In each side wall of a wafer carrier a lock bar slides up and down an 18 mm wide channel, its 16 mm wide teeth standing 4 mm proud of the wall's face, and this block bridges the channel at either end so that a knock cannot throw the bar out. It stands on an end plate and lies against the wall's face, in a pocket reaching 6.2 mm from that face and 25.5 mm to either side of the channel's middle; M3 screws run 7.5 mm into it from the plate, 3 mm from the face and 14 mm to either side of the middle, and the nearest wafer slot begins 17.5 mm from the plate. The bar may push it with 4 N but must not rub on it in normal use; 800 a year are needed, for washing and cleanroom air.

Nothing here touches a wafer and the load is slight, so a small aluminium block will do, milled on edge from 6061-T6 flat bar and anodised.

It is 44 mm long, which laps the wall by 13 mm on each side of the channel. It is 6 mm thick, so the 3 mm threaded holes keep 1.5 mm of metal on both sides. At 16 mm high it ends 1.5 mm short of the nearest slot.

A groove 18 mm wide and 4.5 mm deep lets the teeth pass, 1 mm clear at the sides and 0.5 mm in front, so the bar meets the block only after a knock. The web behind the groove is 1.5 mm thick. With 4 N in the middle of its 18 mm span it sees about 3 MPa. The groove's corners have a 2.5 mm radius for the cutter and still clear the rounded teeth. The threaded holes are 11 mm deep.

The part in build123d (millimetres):

```python
"""Keeper. Bridges the channel, grooved toward the comb at +x, and backs the comb against a knock."""

from build123d import *

EDGE = 0.5
COMB_W = 16
KEEPER_L, KEEPER_T, KEEPER_H = 44, 6, 16  # ends short of the nearest slot
KEEPER_GROOVE, GROOVE_R = 4.5, 2.5  # passes the teeth
CHANNEL_GAP = 1
KEEPER_SCREW_GAP, KEEPER_THREAD = 28, 11
M3 = 3
CHANNEL_W = COMB_W + 2 * CHANNEL_GAP
STANDING = (Align.CENTER, Align.CENTER, Align.MIN)

with BuildPart() as keeper:
    Box(KEEPER_T, KEEPER_L, KEEPER_H, align=STANDING)
    fillet(keeper.edges().filter_by(Axis.Z), EDGE)
    with BuildSketch(), Locations((KEEPER_T / 2, 0)):
        RectangleRounded(2 * KEEPER_GROOVE, CHANNEL_W, GROOVE_R)
    extrude(amount=KEEPER_H, mode=Mode.SUBTRACT)
    with GridLocations(0, KEEPER_SCREW_GAP, 1, 2):
        Cylinder(M3 / 2, KEEPER_THREAD, align=STANDING, mode=Mode.SUBTRACT)

result = keeper.part
```
